Two identical beams, facing each other, squeeze the lower yoke of a 740 kg dry transformer; at 30 transformers a year we need 60. Measured from the middle of the yoke's lower edge, the yoke is 120 mm high and 144 mm thick, and two M16 bolts cross it at x ±255, z 60 mm, each in an insulating sleeve of 20 mm diameter that also lines the first beam it passes, at that beam's x +255, but not the second. Skids under the yoke take M12 bolts at x ±300, and M12 tie rods rise at x ±170, both 32 mm out from the yoke's face; the rods carry the transformer when it is lifted. Blocks under the windings stand level with the yoke's top and reach 45 mm out from its face.

A rolled channel has every outer face that this beam needs, so it is sawn from UPN 120 in S235, 120 x 55 mm with a 7 mm web, drilled and painted. Its flanges are drawn parallel and 7 mm thick, but as rolled they average 9 mm and slope by 8% inside. The nuts of the tie rods and the heads of the skid bolts bear on that slope, so each needs an 8% taper washer for M12 (DIN 434). The web presses on the yoke. The lower flange lies on the skids. The upper one is level with the yoke's top and, at 55 mm, reaches past the winding blocks. The length is 880 mm.

When the transformer is lifted, each of four rods pulls 740 x 9.81 / 4 = 1,815 N on the upper flange, 25 mm from the web. If 68 mm of flange carries it, that is 1,815 x 25 / 555 mm³ = 82 MPa at the drawn 7 mm, a third of the yield strength. The rolled flange is thicker there, so its stress is lower.

The web's two holes differ on purpose: 21 mm for a sleeved bolt and 17.5 mm for a bare one. Each bolt thus touches only one beam. If both ends touched, bolts and beams would close a turn round the core's flux and heat up. With one hole of each kind, the same piece serves on both sides.

CAD program (FreeCAD, mm):

```python
"""Lower clamp."""

import FreeCAD as App
import Part
from FreeCAD import Vector

FRONT = Vector(0, -1, 0)
BOTH = (-1, 1)

CLEAR = {2.5: 2.9, 3: 3.4, 4: 4.5, 5: 5.5, 6: 6.6, 8: 9, 10: 11, 12: 13.5, 16: 17.5}  # ISO 273, medium
SKID_GAUGE = 600
LIMB_PITCH, YOKE_H = 340, 120
CLAMP_L, CLAMP_W, CLAMP_WALL, CLAMP_HOLE_Y, YOKE_BOLT_X = 880, 55, 7, 32, 255
YOKE_HOLE = 21


def pierce(spots, d, z0, z1):
    """Holes along z under the spots."""
    return [Part.makeCylinder(d / 2, z1 - z0, Vector(x, y, z0)) for x, y in spots]


low, high = (0, CLAMP_WALL), (YOKE_H - CLAMP_WALL, YOKE_H)
clamp = Part.makeBox(CLAMP_L, CLAMP_W, YOKE_H, Vector(-CLAMP_L / 2, 0, 0))
channel = Part.makeBox(CLAMP_L, CLAMP_W, YOKE_H - 2 * CLAMP_WALL, Vector(-CLAMP_L / 2, CLAMP_WALL, CLAMP_WALL))
clamp = clamp.cut(channel)

holes = []
for s, d in zip(BOTH, (CLEAR[16], YOKE_HOLE)):
    holes.append(Part.makeCylinder(d / 2, CLAMP_WALL, Vector(s * YOKE_BOLT_X, 0, YOKE_H / 2), -FRONT))
holes += pierce([(s * LIMB_PITCH / 2, CLAMP_HOLE_Y) for s in BOTH], CLEAR[12], *high)
holes += pierce([(s * SKID_GAUGE / 2, CLAMP_HOLE_Y) for s in BOTH], CLEAR[12], *low)

result = clamp.cut(holes).removeSplitter()
Part.show(result)
```
